Six axles of a pipe crawler each need a hub that carries a small rubber tyre, and on some axles a large wheel further out. Datum: the crawler's centre plane, outward.

- Axle: 17 mm, from a 22 mm shoulder at 101 to its end at 122.5, with a 5 mm key, 18 long, centred at 112. An M8 screw with a 23 mm washer pulls the hub on.
- The axle's bearing carrier stands still: 40 mm across, out to 99.5. The heads of its screws end at 63.
- Small tyre: bore 96, 38 wide, from 70 to 108.
- Large wheel's adapter: flat face at 110, pilot bore 42, three M6 screws on a 56 circle that enter 9 mm.

A neighbouring wheel starts at 138, and the screw's head and washer stand 12 beyond the hub. Peak torque is 24 N m. The large wheel may put 400 N on it at 180. It works in sewage. 720 a year.

The tyre must sit over the bearing carrier, so the hub is a cup. It is 96 across outside and 88 inside, which leaves 24 mm round the carrier. Its web starts at the axle's shoulder at 101, 1.5 mm beyond the carrier's end.

I turn it from 6061-T6: light, and quick to cut for a round part. Left bare, it would pit in sewage, most of all where it touches the stainless axle and screws. So I have it anodised, about 20 µm thick, with the bore and the threads plugged. Half of the coat grows outward, so the adapter's spigot goes from 41.94 to 41.96 mm and still enters its 42 mm bore. The bore and the threads stay bare, so the bore is greased before the hub goes on, and the M6 screws are set in thread lock, which keeps the sewage out of their threads. Where no large wheel is fitted, the empty threads are filled with grease, and again after each wash. The web is 9 mm thick and its three M6 threads go right through, so the screws use all of it. A 42 mm spigot, 4 long, centres the adapter, and the screws only clamp. A 2 mm rim at the outer end stops the tyre.

The 30 mm boss runs out to 123, half a millimetre past the axle, so that the washer pulls the hub tight. It also makes room for the key. At peak the key pushes with 24 / 0.0085 = 2.8 kN on 13 × 2 mm, about 109 MPa, well below the alloy's yield of some 275.

The part in CadQuery (millimetres):

```python
"""Wheel hub. A cup over the axle carrier; the axle's screw pulls its web against the axle's shoulder.
z runs outward from the cup's open end, which lies 70 from the crawler's centre plane.
Anodised 0.02 thick, with the bore and the M6 threads plugged; the bore is greased and the M6 screws take thread lock."""

import cadquery as cq

HUB_KEYWAY, KEY_PLAY = {3: 1.4, 5: 2.3}, 0.06  # DIN 6885 depths in the hub, and its D10 width
WHEEL_PCD = 56
HUB_X, HUB_W, HUB_D, HUB_WALL = 70, 40, 96, 4
HUB_BORE = 17
HUB_SEAT = 101
HUB_END = 123
HUB_BOSS = 30
HUB_PILOT = 42
SMALL_TYRE_W = 38


def profile(*points):
    """A half section (radius, z) to be revolved about Z."""
    return cq.Workplane("XZ").polyline(points).close()


def hub_keyway(bore, width, z0, z1):
    """DIN 6885 keyway in a hub, on +x."""
    return cq.Workplane("XY", origin=(0, 0, z0)).box(
        bore / 2 + HUB_KEYWAY[width], width + KEY_PLAY, z1 - z0, centered=(False, True, False)
    )


r, bore, pilot, seat, end = HUB_D / 2, HUB_BORE / 2, HUB_PILOT / 2 - 0.03, HUB_SEAT - HUB_X, HUB_END - HUB_X
hub = profile(
    (r - HUB_WALL, 0), (r - 0.5, 0), (r, 0.5), (r, SMALL_TYRE_W), (r + 2, SMALL_TYRE_W), (r + 2, HUB_W - 0.5), (r + 1.5, HUB_W), (pilot, HUB_W), (pilot, HUB_W + 3.5),
    (pilot - 0.5, HUB_W + 4), (HUB_BOSS / 2, HUB_W + 4), (HUB_BOSS / 2, end - 0.5), (HUB_BOSS / 2 - 0.5, end), (bore, end), (bore, seat + 0.3), (bore + 0.3, seat),
    (r - HUB_WALL - 3, seat), (r - HUB_WALL, seat - 3),
).revolve(360, (0, 0, 0), (0, 1, 0))
hub = hub.cut(hub_keyway(HUB_BORE, 5, seat, end))
holes = (
    cq.Workplane("XY", origin=(0, 0, HUB_W))
    .polarArray(WHEEL_PCD / 2, 60, 360, 3)
    .circle(6 / 2)
    .extrude(-(HUB_W - seat))
)

result = hub.cut(holes)
```
